In a robotic mower this part joins the blade to the motor's shaft, at 2,800 rpm and up to 1 Nm, among wet clippings; 1,500 a year are made. The shaft points down: below its 12 mm shoulder it is 10 mm across and 12.3 mm long, with an M5 thread in its end and a 3 × 3 × 10 mm key centred 6 mm below the shoulder, and the blade's upper face must lie 11 mm below the shoulder. The blade is 2 mm thick with a 16 mm centre hole and four 5.5 mm holes on a 32 mm circle, it must come off without disturbing the shaft joint, and fixed guards leave openings of 22 mm down to 3 mm below the shoulder and 47 mm from there to 5.5 mm.

I turn the hub from 6061-T6, with the blade's face, its pilot and the bore cut in one chucking so that the blade runs true.

A 20 mm boss fits the upper guard opening and bears on the shaft's shoulder. Below it a 44 mm flange, 6 mm thick, carries the blade; its top lies 5 mm below the shoulder, just inside the 47 mm opening, which leaves only 1.5 mm all round for grass to enter. Four M5 threads through the flange take the blade's screws, so the blade comes off alone.

A 15.8 mm pilot, 1.8 mm long, centres the blade. It ends 0.5 mm beyond the shaft, so a washer and screw in the shaft's end clamp the hub against the shoulder without touching the blade.

The keyway is broached right through. At 1 Nm the key pushes with 1 / 0.005 = 200 N on about 8.4 mm², or 24 MPa, which the aluminium bears easily.

The model, in CadQuery:

```python
"""Blade hub. The origin lies on the shaft's axis, level with the blade's upper face; z points up, and the shaft's shoulder is at z = 11."""

import cadquery as cq

SHAFT_D = 10
SHAFT_KEY = 3
BLADE_PCD = 32
HUB_D, HUB_T, HUB_BOSS, HUB_PILOT = 44, 6, (20, 11), (16, 1.8)

KEYWAY_R = SHAFT_D / 2 + 1.4


def keyway(start, end):
    return (
        cq.Workplane("XY", origin=(0, 0, start))
        .box(KEYWAY_R, SHAFT_KEY, end - start, centered=(False, True, False))
    )


bore, boss, pilot = SHAFT_D / 2, HUB_BOSS[0] / 2, HUB_PILOT[0] / 2 - 0.1
hub = (
    cq.Workplane("XZ")
    .polyline([
        (bore, -HUB_PILOT[1]),
        (pilot - 0.4, -HUB_PILOT[1]),
        (pilot, 0.4 - HUB_PILOT[1]),
        (pilot, 0),
        (HUB_D / 2, 0),
        (HUB_D / 2, HUB_T - 0.5),
        (HUB_D / 2 - 0.5, HUB_T),
        (boss, HUB_T),
        (boss, HUB_BOSS[1] - 0.5),
        (boss - 0.5, HUB_BOSS[1]),
        (bore + 0.4, HUB_BOSS[1]),
        (bore, HUB_BOSS[1] - 0.4),
    ])
    .close()
    .revolve(360, (0, 0, 0), (0, 1, 0))
    .cut(keyway(-HUB_PILOT[1], HUB_BOSS[1]))
)

blade_screws = (
    cq.Workplane("XY")
    .polarArray(BLADE_PCD / 2, 45, 360, 4)
    .circle(2.5)
    .extrude(HUB_T)
)

result = hub.cut(blade_screws)
```
